In a hollow robot joint, a tube runs from the output flange back through the motor. It guides the cables and turns the output encoder's ring at the rear. Three per arm, 90 a year.

Distances run backward from the output flange's rear face.
- The flange has a 17 mm bore, 10 deep, which lies ahead of the datum. Its mouth has a chamfer of 0.5 mm. It must drive the tube without play.
- The motor shaft around the tube turns 100 times faster. Its bore is 20.
- A ball bearing, 17 × 23 × 4, centres the tube's rear. Its front face is at 93.
- The encoder ring, with a 17 mm bore, follows from 97 to 100.5.
- The cables and their plastic liner need 13 mm inside.
- Bearing drag is up to 0.05 N m. The encoder resolves 0.003°, and the tube's twist must stay well below that.

The tube has to fit between a 13 mm cable way and a 20 mm bore that spins round it. Drawn 304 tube, 18 × 13 mm, leaves 1 mm of air outside and can stay as drawn over most of its length. Only the ends are turned.

The front end is turned to 17.04 mm over 9.5 mm and pressed into the flange's 17 mm bore. This interference of 0.04 mm carries the drag without a key or screw, for which there is no room. The step behind this seat can't set the depth: the bore's chamfer opens to 18 mm, as wide as the tube, and leaves the step no face to stop on. So the tube is pressed in to a gauge: a sleeve 93 mm long slips over it and stands on the flange's rear face. The press's ram, bored to clear the tube's 17 mm end, pushes on the rear shoulder until it lands on the sleeve. That puts the shoulder 93 mm behind the flange's rear face. The rear end is turned to 17 mm over 8 mm. Its shoulder, 93 mm back, locates the bearing, and the encoder ring sits behind it. A wall of 2 mm is left at both seats.

The twist under 0.05 N m is 50 × 93 / (77,000 × 7,500) = 0.000008 rad, or about 0.0005°, a sixth of what the encoder can see.

The part in FreeCAD (millimetres):

```python
"""Large output shaft. The flange's rear face, from which the brief measures backward, lies at z = 48; z runs forward."""

import math
import FreeCAD as App
import Part
from FreeCAD import Vector


class JointSize:
    """One size of arm joint. z runs along its axis toward the output, from the neck's axis; the neck points along x."""


def joint_size(front, output, stator_length, plate_gap, inner_bearing, quill):  # all that lies inside the housing
    j = JointSize()
    j.output, j.inner_bearing, j.quill = output, inner_bearing, quill
    j.wall_z = 6
    j.flange_z = front + 1
    j.plate_z = j.wall_z - stator_length - plate_gap  # front face of the bearing plate
    j.brake_z = j.plate_z - 9
    j.brake_back = j.brake_z - 12
    j.shaft_end = j.brake_back - 4
    j.track_z = j.shaft_end - 3.5  # magnet tracks of both encoders
    return j


LARGE = joint_size(front=51, output=58, stator_length=28, plate_gap=2, inner_bearing=(17, 23), quill=(18, 13))
PRESS = 0.04  # interference on diameter between made pieces


def chamfered(points):
    """The corners of a closed outline; a third number breaks that corner by so much."""
    out = []
    for before, p, after in zip(points[-1:] + points[:-1], points, points[1:] + points[:1]):
        if len(p) == 2:
            out.append(p)
        else:
            out += [tuple(u + (v - u) * p[2] / math.dist(p[:2], q[:2]) for u, v in zip(p[:2], q)) for q in (before, after)]
    return out


def turned(points):
    """Revolves a half section, given as (radius, z), about the z axis."""
    corners = [Vector(r, 0, z) for r, z in chamfered(points)]
    face = Part.Face(Part.makePolygon(corners + corners[:1]))
    return face.revolve(Vector(0, 0, 0), Vector(0, 0, 1), 360)


def pilot_z(j):
    return j.flange_z - 4


def output_shaft_section(j):
    outer, bore, seat = j.quill[0] / 2, j.quill[1] / 2, j.inner_bearing[0] / 2
    end, shoulder = j.track_z - 0.5, j.shaft_end + 4  # a gauge sleeve sets the shoulder's depth in the press; the front step has no face to stop on
    return [(bore, end), (seat, end, 0.3), (seat, shoulder), (outer, shoulder), (outer, pilot_z(j)), (seat + PRESS / 2, pilot_z(j)), (seat + PRESS / 2, j.output - 0.5, 0.3), (bore, j.output - 0.5)]


def output_shaft(j):
    """Carries the cable through the joint, and the output encoder's ring at its rear end."""
    return turned(output_shaft_section(j))


result = output_shaft(LARGE)
Part.show(result)
```
